The curved door of a robot's goods bay turns 120 degrees about an upright axis. Its weight rests on a lower guide; this piece guides its top edge. Sizes in mm from the axis.

- Three rollers at radius 204.65, at 64, 180 and 296 degrees, with a running diameter of 18. Leave 0.15 of play to each.
- The rollers' tracks are 5 high; the door needs 1 of end play.
- The door's top flange reaches from radius 178 to 195 and is screwed on from below with M3 at radius 184, at ±15 and ±45 degrees.
- The bay's wall, radius 174.5, stands inside and must not be touched.
- A hand may push the door with 62 N.
- Runs dry and quietly; 2,000 a year.

Three rollers spread round the circle hold a door true only if each always has an edge to run on. A segment would leave some of them during the 120 degrees of travel, so I make a full ring.

Its outside radius is 204.65 - 9 - 0.15 = 195.5. The thickness is 4 mm, which leaves the wanted 1 mm in a 5 mm track and gives an M3 screw eight turns of thread. The bore has a radius of 177, 2.5 clear of the bay's wall, and the band is 18.5 wide, so the threads have metal on both sides.

The blank is laser-cut from aluminium sheet. A laser's edge is too rough for plastic rollers, so the outer edge is milled as a track afterwards and its corners are broken. Hard anodising then lets it run dry without wearing.

CAD program (FreeCAD, mm):

```python
"""Upper door ring."""

import math
import FreeCAD as App
import Part
from FreeCAD import Vector

DOOR_R = 195
PLATE = 4
RING_R = DOOR_R + 0.5
RING_BORE_R = (158, 177)
LEAF_SCREW_R = 184
LEAF_SCREW_ANGLES = (-45, -15, 15, 45)
TAPPED = 3


def polar(radius, angle):
    return radius * math.cos(math.radians(angle)), radius * math.sin(math.radians(angle))


LEAF_SPOTS = [polar(LEAF_SCREW_R, a) for a in LEAF_SCREW_ANGLES]

bore = RING_BORE_R[1]

ring = Part.makeCylinder(RING_R, PLATE)
ring = ring.cut(Part.makeCylinder(bore, PLATE))
for x, y in LEAF_SPOTS:
    ring = ring.cut(Part.makeCylinder(TAPPED / 2, PLATE, Vector(x, y, 0)))

result = ring
Part.show(result)
```
